A high-voltage fuse link is packed with quartz sand. This part closes one end of it, inside a silver-plated copper barrel, and the sand is poured through it. Depths run inward from the barrel's outer end.

- Barrel: 43 mm bore. Its 1 mm wall is rolled in over this part through 70°, at 4 mm inside radius, leaving a 37.5 mm opening.
- Four copper tabs, 6 x 0.8 mm, lie against the bore at 90° and end 10.8 mm deep. They can take the rolling force.
- Pass 0.478 litres of sand, grains of 0.2 to 0.5 mm, after fitting.
- A copper disc, 21 mm across and 0.5 mm thick, then seals the filling hole, with its underside 2.2 mm deep.
- Hold the arc pressure of a 63 kA fault; the pressure is still to be measured.
- Outdoors in rain, from -25 °C to about 90 °C.
- 30,000 a year.

The lid must let sand in and afterwards hold arc pressure. It is drawn in one stroke from 0.8 mm copper, pierced and silver-plated. Copper and silver match the barrel, so rain finds no less noble metal at the joint.

The outer corner has a 4 mm radius, the same as the inside of the rolled barrel, so pressure is carried on a curved band and not on one edge. The skirt is 42.9 mm across, which leaves 0.05 mm all round for sealant. It is 10 mm long, so its rim stops 0.1 mm from the four tabs. They hold the lid up while the barrel is rolled.

The middle is dished 1.5 mm deep. Its flat floor is 21.1 mm across and centres the 21 mm disc, whose top then lies 1 mm below the lid's face. The 14 mm hole passes the sand and leaves a ring (21 - 14)/2 = 3.5 mm wide for solder.

CAD program (OpenSCAD, mm):

```openscad
// Closing lid. Rolled in first; the sand is poured, vibrated and topped up through its hole.
// z = 0 is the lid's outer face, 0.7 mm deep in the barrel; z points outward.

$fn = 96;
eps = 0.01;

CONTACT_D = 45;
CAP_T = 1;
NOSE_R = 5;
LID_T = 0.8;
LID_L = 10;
LID_PLAY = 0.1;  // the play takes the sealant
DISH_D = 27;
DISH_FLOOR_D = 22;
DISH_DEPTH = 1.5;
FILL_HOLE = 14;
LID_R = (CONTACT_D - LID_PLAY) / 2 - CAP_T;
// [r, z, fillet radius]
LID_WALL = [[0, -DISH_DEPTH, 0], [DISH_FLOOR_D / 2, -DISH_DEPTH, 2 * LID_T], [DISH_D / 2, 0, 3 * LID_T],
            [LID_R, 0, NOSE_R - CAP_T], [LID_R, -LID_L, 0]];

function xy(p) = [p[0], p[1]];
function unit(v) = v / norm(v);
function right(v) = [v[1], -v[0]];

// Fillet at corner b of the path a-b-c, moved inwards by t.
function fillet(a, b, c, t) =
    let (u = unit(xy(b) - xy(a)),
         v = unit(xy(c) - xy(b)),
         turn = atan2(cross(u, v), u * v),
         side = sign(turn),
         centre = xy(b) + unit(v - u) * b[2] / cos(turn / 2),
         r = b[2] + side * t,
         start = atan2(u[1], u[0]) - 90 * side,
         n = ceil(abs(turn) / 360 * $fn))
    [for (k = [0:n]) centre + r * [cos(start + turn * k / n), sin(start + turn * k / n)]];

// The filleted wall line, moved inwards by t.
function wall_line(wall, t) =
    let (last = len(wall) - 1)
    [
        xy(wall[0]) + t * right(unit(xy(wall[1]) - xy(wall[0]))),
        for (i = [1:last - 1]) each fillet(wall[i - 1], wall[i], wall[i + 1], t),
        xy(wall[last]) + t * right(unit(xy(wall[last]) - xy(wall[last - 1])))
    ];

function reversed(list) = [for (i = [len(list) - 1:-1:0]) list[i]];

// A round shell of even thickness inside the given outer face.
module drawn(wall, thickness) {
    rotate_extrude()
        polygon(concat(wall_line(wall, 0), reversed(wall_line(wall, thickness))));
}

difference() {
    drawn(LID_WALL, LID_T);
    translate([0, 0, -LID_L])
        cylinder(h = LID_L + eps, d = FILL_HOLE);
}
```
